Cables reach a coil car in an energy chain, and this part anchors the chain's end and the cable clamp beyond the end of the deck, so that no pull gets to the motor. Taking the deck's end edge and the car's middle line as datum, two M10 threads in the deck lie 19 mm inside the edge, 102 and 142 off the line; the clamp, 42 wide with two M6 screws 26 apart, sits 110 outside the edge and the chain's link, with two M8 screws 40 apart, 145 outside, both centred 89 off the line and hanging below the level of the deck's top. If the chain snags, the blocked drive pulls along the rails with 7.6 kN, 16.5 below that level; scale and oil fall on everything, and 12 cars a year are built.

A flat plate on top of the deck reaches all three sets of screws, so it is laser-cut from S355, drilled, tapped and painted, with no bends or welds. It is 70 wide, which leaves 15 beside the link's screws. It shifts 33 sideways between the deck's threads and the chain's line.

A snag sets the thickness. The pull acts 20.5 from the middle of an 8 mm plate. The narrowest section, about 46 wide, lies aslant between the two knees, which brings in a factor of 0.83: 7,600 × 20.5 × 0.83/(46 × 8²/6) = 263 MPa. Direct pull and the sideways offset raise that to about 325, just under the yield point of 355; a pull test should confirm it. At 6 mm the bending alone would pass 440.

The M10 holes are clear at 11. Those for clamp and link are tapped in the plate, so no nuts are needed. All corners are rounded to R5.

The part in CadQuery (millimetres):

```python
"""Cable bracket. An outrigger at the deck's end, beside the motor.
x and y are measured from the car's middle; the deck's end edge is at x = -635. It is drawn upside down: its face at z = 8 lies on the deck."""

import cadquery as cq

CLEAR = {4: 4.5, 6: 6.6, 8: 9, 10: 11, 16: 17.5, 24: 26}  # ISO 273, medium
BRACKET_CORNER = 5
ANCHOR_SCREW = 10
LINK_SCREW = 8
LINK_HOLES_APART = 40
LINK_INSET = 15
CABLE_SCREWS_APART = 26
CABLE_CLAMP_SCREW = 6
OUTRIGGER_W, OUTRIGGER_T, OUTRIGGER_XS, OUTRIGGER_YS = 70, 8, (-598, -690, -715, -795), (-122, -89)  # root, two knees and tip
OUTRIGGER_SCREW_X, OUTRIGGER_SCREWS_APART, CABLE_CLAMP_X = -616, 40, -745
OUTRIGGER_HOLES = [(OUTRIGGER_SCREW_X, OUTRIGGER_YS[0] + side * OUTRIGGER_SCREWS_APART / 2) for side in (-1, 1)]
CABLE_CLAMP_HOLES = [(CABLE_CLAMP_X, OUTRIGGER_YS[1] + side * CABLE_SCREWS_APART / 2) for side in (-1, 1)]
CABLE_LINK_HOLES = [(OUTRIGGER_XS[-1] + LINK_INSET, OUTRIGGER_YS[1] + side * LINK_HOLES_APART / 2) for side in (-1, 1)]


def outrigger_plate():
    middle = [(x, OUTRIGGER_YS[k // 2]) for k, x in enumerate(OUTRIGGER_XS)]
    outline = [(x, y + side * OUTRIGGER_W / 2) for side in (1, -1) for x, y in middle[::side]]
    return (
        cq.Workplane("XY")
        .polyline(outline)
        .close()
        .extrude(OUTRIGGER_T)
        .edges("|Z")
        .fillet(BRACKET_CORNER)
    )


bracket = outrigger_plate()
for places, d in ((OUTRIGGER_HOLES, CLEAR[ANCHOR_SCREW]), (CABLE_CLAMP_HOLES, CABLE_CLAMP_SCREW), (CABLE_LINK_HOLES, LINK_SCREW)):
    bracket = bracket.faces(">Z").workplane(origin=(0, 0, 0)).pushPoints(places).hole(d)

result = bracket
```
